On each side of a cylinder's piston a sleeve plunges into a seal near the end of the stroke and traps air, which slows the piston.

Datum is the piston's flat face.
- Aluminium carrier: 17.97 mm across, free over 29.5 mm. A steel face about 20 mm across closes its far end and carries the clamp force of a screw, none of which may pass through the sleeve.
- Seal: at the end of the stroke its edge is 4 mm from the piston's face. Its free edge is 24.2 mm across, and the stiff ring behind it has a 26 mm hole that narrows to 25.7 mm toward the edge.
- The seal must be closed for the last 22 mm of travel.
- Up to 1 m/s, greased, 15 bar, -20 to +80 °C.
- 40,000 a year.

The length follows from the travel: 4 mm to the seal's edge, 22 mm of cushion and a 3 mm tapered tip make 29 mm. That is 0.5 mm less than the carrier, and heat to 80 °C takes up only about 0.15 mm of it, so the screw clamps metal alone.

I mould it in acetal, which slides well in a polyurethane lip. The outside is 25 mm at half length, with 0.6° of draft toward the tip: 25.3 mm at the base, which clears the stiff ring's hole even at its narrowest, 25.7 mm, and 24.7 mm at the start of the taper, which still fills the 24.2 mm lip. The taper takes off another 1.2 mm all round, so the tip enters the lip without catching.

The hole is finished to 17.9 mm after moulding, 0.07 mm under the carrier. At 80 °C acetal grows about 0.09 mm more than aluminium at this size, so the press fit can let go. The 20 mm steel face is wider than the hole, so it then keeps the sleeve on.

The part in CadQuery (millimetres):

```python
"""Cushion sleeve. Its outside is drafted toward the tip, and has its full size halfway."""

from math import radians, tan
import cadquery as cq

STROKE = 200
BODY_L = 121 + STROKE
CUSHION_SEAT_L = 7
LEAD = 0.5  # lead-in of bores and seats
WEB_T = 10
CUSHION_L = 22
SLEEVE_D = 25
SLEEVE_SEAT_D = 18
SLEEVE_PRESS = 0.1
SLEEVE_LEAD = (1.2, 3)  # across and along
POM_DRAFT = 0.6
CUSHION_LIP_AT = 5  # height of the sealing edge
BUFFER_T = 2
PISTON_AT = (BODY_L - STROKE) / 2
WEB_REAR = PISTON_AT - WEB_T / 2
HUB_END = WEB_REAR - BUFFER_T
CUSHION_FLOOR = HUB_END - CUSHION_SEAT_L
SLEEVE_L = WEB_REAR - CUSHION_FLOOR - CUSHION_LIP_AT + CUSHION_L + SLEEVE_LEAD[1]


def slope(angle):
    return tan(radians(angle))


hole, lean = (SLEEVE_SEAT_D - SLEEVE_PRESS) / 2, (SLEEVE_L - SLEEVE_LEAD[1]) / 2 * slope(POM_DRAFT)
base, outer = SLEEVE_D / 2 + lean, SLEEVE_D / 2 - lean
sleeve = (
    cq.Workplane("XZ")
    .polyline([(hole + LEAD / 2, 0), (base, 0), (outer, SLEEVE_L - SLEEVE_LEAD[1]), (outer - SLEEVE_LEAD[0], SLEEVE_L),
               (hole + LEAD / 2, SLEEVE_L), (hole, SLEEVE_L - LEAD), (hole, LEAD)])
    .close()
    .revolve(360, (0, 0, 0), (0, 1, 0))
)

result = sleeve
```
